Under each motor of a drone is a hollow nylon seat, open at the bottom, and this part closes it against grass and dust thrown about by the propeller. The seat's lower face is 38.7 mm across with a round opening of 36.2 mm, which a recess 14.4 mm wide carries out to 19.6 mm from the middle on the arm's side; the seat leans 4°, with that side lowest; four lugs, 6.7 mm across, stand on a 21 mm radius at 45° to the arm, with pilot holes for 2.2 mm tapping screws. Four M3 motor screws with 5.5 mm heads sit inside, 6.5 mm above the lower face, on a 19 mm circle, at the same angles as the lugs, and must come out without opening the seat; only air and light knocks load the part, water must not collect in it, and 12,000 are needed a year.

Nothing heavy rests on this lid, so it can be thin: 1.2 mm of glass-filled nylon, injection moulded, which suits 12,000 a year and the knocks of landing on grass.

Its outline follows the seat and its four lugs, with the draft carried on, so that no edge stands out to catch. A round edge would leave a slit up to 1.2 mm wide along the recess on the arm's side, which lets dust in. So the edge there runs straight, 16 mm wide and 19.4 mm from the middle, and leaves 0.2 mm. Each lug has a 2.4 mm hole for its screw.

A ring-shaped lip, 1.5 mm high, enters the opening with 0.2 mm clearance all round, except at the recess. It centres the lid before the screws go in and stiffens the thin disc. Its outside narrows by 0.3 mm a side toward the top as a lead-in.

Four 6 mm holes lie under the motor screws and let their 5.5 mm heads pass, so the motor can be unscrewed with the lid on. But the heads sit 6.5 mm above the lid and would leave these holes open to grass and dust. So each hole gets a push-in rubber plug for 6 mm, at most 5 mm deep, which is pulled out to reach the screw; that takes 48,000 plugs a year.

A 4 mm hole drains water. The lid leans 4° toward the arm, and with the plugs in and the hole in the middle, water would stand 1 mm deep against the lip on that side. So the hole lies 14 mm from the middle, on the arm's side. The recess lies lower still, outside the lip, and as the straight edge covers it, water could stand there over 1.5 mm deep. So the lip has a 4 mm gap beside the hole, which leaves about 0.2 mm.

The model, in CadQuery:

```python
"""Seat cover. Closes the seat from below; z = 0 lies on the seat."""

import math
import cadquery as cq

ST22_CLEAR = 2.4
DRAFT = 1
SEAT_D = 39
SEAT_BOTTOM = -7.5
SEAT_WALL = 1.4
LUG_R = 21
LUG_D = 7
MOTOR_PCD = 19
COVER_T, COVER_LIP, COVER_DRAIN, COVER_ACCESS = 1.2, 1.5, 4, 6  # thickness, height of the lip, drain hole and gap in the lip, plugged holes under the motor screws
DRAIN_R, EDGE_R, EDGE_W = 14, 19.4, 16  # toward the arm, at -x: drain hole and straight edge from the middle, and the edge's width


def turned(point, angle):
    c, s = math.cos(math.radians(angle)), math.sin(math.radians(angle))
    return (point[0] * c - point[1] * s, point[0] * s + point[1] * c)


def slope(height, angle=DRAFT):
    return height * math.tan(math.radians(angle))


MOTOR_HOLES = [turned((MOTOR_PCD / 2, 0), 45 + 90 * k) for k in range(4)]
LUGS = [turned((LUG_R, 0), 45 + 90 * k) for k in range(4)]

lip = SEAT_D / 2 - SEAT_WALL - 0.2

cover = cq.Workplane("XY", origin=(0, 0, -COVER_T))
for places, d in (([(0, 0)], SEAT_D), (LUGS, LUG_D)):
    cover = cover.union(
        cq.Workplane("XY", origin=(0, 0, -COVER_T))
        .pushPoints(places)
        .circle(d / 2 + slope(SEAT_BOTTOM - COVER_T))
        .extrude(COVER_T, taper=-DRAFT)
    )

# the straight edge, which covers the seat's recess
edge = (
    cq.Workplane("XY", origin=(-EDGE_R * 3 / 4, 0, -COVER_T))
    .rect(EDGE_R / 2 - 2 * slope(COVER_T), EDGE_W - 2 * slope(COVER_T))
    .workplane(offset=COVER_T)
    .rect(EDGE_R / 2, EDGE_W)
    .loft(ruled=True)
)

ring = (
    cq.Workplane("XZ")
    .polyline([(lip - 1.4, 0), (lip, 0), (lip - 0.3, COVER_LIP), (lip - 1.3, COVER_LIP)])
    .close()
    .revolve(360, (0, 0), (0, 1))
)
# the gap in the lip, which drains the recess
gap = cq.Workplane("XY", origin=(-lip, 0, 0)).box(
    COVER_DRAIN, COVER_DRAIN, COVER_LIP, centered=(True, True, False)
)
cover = cover.union(edge).union(ring).cut(gap)

for places, d in (([(-DRAIN_R, 0)], COVER_DRAIN), (MOTOR_HOLES, COVER_ACCESS), (LUGS, ST22_CLEAR)):
    cover = cover.cut(
        cq.Workplane("XY").pushPoints(places).circle(d / 2).extrude(2 * COVER_T, both=True)
    )

result = cover
```
